Lower half of a two-storey grating monochromator; two per instrument, 1,200 a year. Datum: grating shaft axis at the underside, z up, mm.

- Shaft bearing 19 x 6, its base at z 2.
- The beam runs at z 38. A slit lies on an outside face 100 from the axis along +x, held by M3 at z 19.5 and 56.5.
- A mirror mount stands on the floor at z 8, 3 mm dowels at (19.0, -35.2) and (34.2, -63.3), M3 at (22.4, -41.3).
- A filter-wheel motor enters the slit's face at y -20, z 38: 22 pilot, 13 hub, flange on M3 at z 19 and 57. Its set screw is reached from +y at x 87.
- The grating is trimmed from +y, light on, at x -14, z 38.
- The upper storey sits at z 66: 4 mm dowels (-61, 10), (96, -60), repeated below for the deck; M6 screws (-57, -78), (92, 32).
- M6 bolts pass through at (-57, 32), (92, -78).
- No stray light.

Focus depends on the distances between bearing, slit face and mirror, so I want them in one piece of metal. The cell is milled from an aluminium block, with the bearing seat and upper dowel holes cut in one set-up. A casting would need all the same faces machined again.

The outer face stands at x 100, so a slit screwed flat on it stands at the right distance from the shaft. Walls and floor are 8 mm, enough for the dowels in the wall's middle and for M3 threads.

The pocket's corners have a 22 mm radius. That leaves solid columns for the M6 screws and bolts, with nearly 6 mm of metal between a bolt hole and the light, and lets a stout cutter reach down 58 mm.

A 32 mm window gives a hand tool access to the grating and is plugged afterwards; a 4 mm threaded hole lets in the key for the wheel's set screw. Black anodising takes up scattered light.

CAD program (build123d, mm):

```python
"""Monochromator cell. The first stage."""

import math
from build123d import *

UP = (0, 0, 1)
DOWN = (0, 0, -1)
FRONT = (1, 0, 0)
RIGHT = (0, 1, 0)
PITCH = {2.5: 0.45, 3: 0.5, 4: 0.7, 5: 0.8, 6: 1.0, 8: 1.25}
CLEAR = {2.5: 2.9, 3: 3.4, 4: 4.5, 6: 6.6}
PRESS, SLIP, LEAD = -0.01, 0.03, 0.4


def square(a, b=None, centre=(0, 0)):
    """The corners of an a by b pattern."""
    return [(centre[0] + i * a / 2, centre[1] + j * (b or a) / 2) for i in (-1, 1) for j in (-1, 1)]


def polar(r, angle, centre=(0, 0)):
    return centre[0] + r * math.cos(math.radians(angle)), centre[1] + r * math.sin(math.radians(angle))


def pair(centre, pitch, angle=0):
    return [polar(s * pitch / 2, angle, centre) for s in (-1, 1)]


NEMA11 = 23
PILOT = 22
PORT_PITCH = 37
DEVIATION = 61.6
OUTER_ARM = 100
MIRROR_REACH = 60
CELL_X = (-65, OUTER_ARM)
CELL_Y = (-86, 40)
CELL_H = 66
CELL_WALL = 8
CELL_BEAM = 38
CELL_CORNERS = [(x, y) for x in (CELL_X[0] + 8, CELL_X[1] - 8) for y in (CELL_Y[0] + 8, CELL_Y[1] - 8)]
STACK_SCREWS = CELL_CORNERS[::3]
CELL_BOLTS = CELL_CORNERS[1:3]
CELL_DOWELS = [(CELL_X[0] + 4, 10), (CELL_X[1] - 4, -60)]
MOUNT_DOWELS = (-20, 12)
MOUNT_SCREW = -13
X_TRIM_WINDOW = -14
TRIM_WINDOW = 32
SELECTOR_R = 20
X_SELECTOR = 80
HUB_D = 13
HUB_SCREW = 7
FLANGE_PITCH = 38


def at(point, way=UP, x=None):
    """A place whose z points the given way."""
    return Plane(point, x_dir=x, z_dir=way).location


def level(z, points):
    return [(x, y, z) for x, y in points]


def upright(x, points):
    return [(x, y, z) for y, z in points]


def block(x, y, z, radius=0, mode=Mode.ADD):
    """A block between three pairs of limits, its upright edges rounded."""
    with BuildSketch(Plane.XY.offset(z[0])) as plan:
        with Locations((sum(x) / 2, sum(y) / 2)):
            RectangleRounded(x[1] - x[0], y[1] - y[0], radius) if radius else Rectangle(x[1] - x[0], y[1] - y[0])
    extrude(plan.sketch, z[1] - z[0], mode=mode)


def turned(profile, places=(Location(),), mode=Mode.ADD):
    """A profile of (radius, height) points revolved about z."""
    section = Face(Wire.make_polygon([(r, 0, z) for r, z in profile]))
    with Locations(*places):
        add(Solid.revolve(section, 360, Axis.Z), mode=mode)


def holes(points, way, *steps, lead=0, point=False):
    """Holes that enter faces which look the given way. steps: (diameter, depth), widest first."""
    d = steps[0][0]
    profile = [(0, 0), *([(d / 2 + lead, 0), (d / 2, -lead)] if lead else [(d / 2, 0)])]
    for (d, depth), after in zip(steps, [*steps[1:], None]):
        profile += [(d / 2, -depth), (after[0] / 2, -depth) if after else (0, -depth - point * d / 2 * math.tan(math.radians(20)))]
    turned(profile, [at(p, way) for p in points], Mode.SUBTRACT)


def tapped(points, way, m, depth):
    """Blind threads, drilled two pitches deeper."""
    holes(points, way, (m, depth), (round(m - PITCH[m], 2), depth + 2 * PITCH[m]), point=True)


def dowelled(points, way, d, depth):
    """Blind reamed holes."""
    holes(points, way, (d, depth), (round(d - 0.2, 1), depth + 1), point=True)


MIRROR_AT = Rot(Z=-DEVIATION) * Pos(MIRROR_REACH, 0)


def by_mirror(points):
    """Points given along and across the middle arm, from its mirrors."""
    return [tuple((MIRROR_AT * Pos(*p)).position)[:2] for p in points]


MOUNT_PINS, MOUNT_HOLE = by_mirror([(x, 0) for x in MOUNT_DOWELS]), by_mirror([(MOUNT_SCREW, 0)])
PORT_SCREWS = pair((0, CELL_BEAM), PORT_PITCH, 90)
SELECTOR_AT = (-SELECTOR_R, CELL_BEAM)
FLANGE_SCREWS = pair(SELECTOR_AT, FLANGE_PITCH, 90)
LOWER_KEY = (X_SELECTOR + HUB_SCREW, CELL_Y[1], CELL_BEAM)
TRIM_AT = (X_TRIM_WINDOW, CELL_Y[1], CELL_BEAM)


def cell_box(floor, high):
    """What both stages have: the port, and the window through which the grating is trimmed with the light on."""
    face, wall = CELL_X[1], CELL_WALL
    block(CELL_X, CELL_Y, (0, high), 4)
    block((CELL_X[0] + wall, face - wall), (CELL_Y[0] + wall, CELL_Y[1] - wall), (floor, high), 22, Mode.SUBTRACT)
    holes(level(high, CELL_BOLTS), UP, (CLEAR[6], high))
    dowelled(level(high, CELL_DOWELS), UP, 4 + PRESS, 5)
    dowelled(level(0, CELL_DOWELS), DOWN, 4 + SLIP, 6)
    holes(upright(face, [(0, CELL_BEAM)]), FRONT, (8.2, wall))
    holes(upright(face, PORT_SCREWS), FRONT, (3, wall))
    holes([TRIM_AT], RIGHT, (TRIM_WINDOW, wall))


face, wall = CELL_X[1], CELL_WALL
with BuildPart() as cell:
    cell_box(wall, CELL_H)
    holes([(0, 0, wall)], UP, (19 + PRESS, 6), (16, wall), lead=LEAD)
    tapped(level(CELL_H, STACK_SCREWS), UP, 6, 13)
    holes(level(0, MOUNT_PINS), DOWN, (3 + PRESS, wall))
    holes(level(0, MOUNT_HOLE), DOWN, (3, wall))
    holes(upright(face, [SELECTOR_AT]), FRONT, (PILOT + 0.1, 1), (HUB_D + 0.6, wall))
    holes(upright(face, square(NEMA11, centre=SELECTOR_AT)), FRONT, (5.5, 2))
    holes(upright(face, FLANGE_SCREWS), FRONT, (3, wall))
    holes([LOWER_KEY], RIGHT, (4, 6), (3.3, 22), point=True)  # the key for the wheel's set screw goes in here

result = cell.part
```
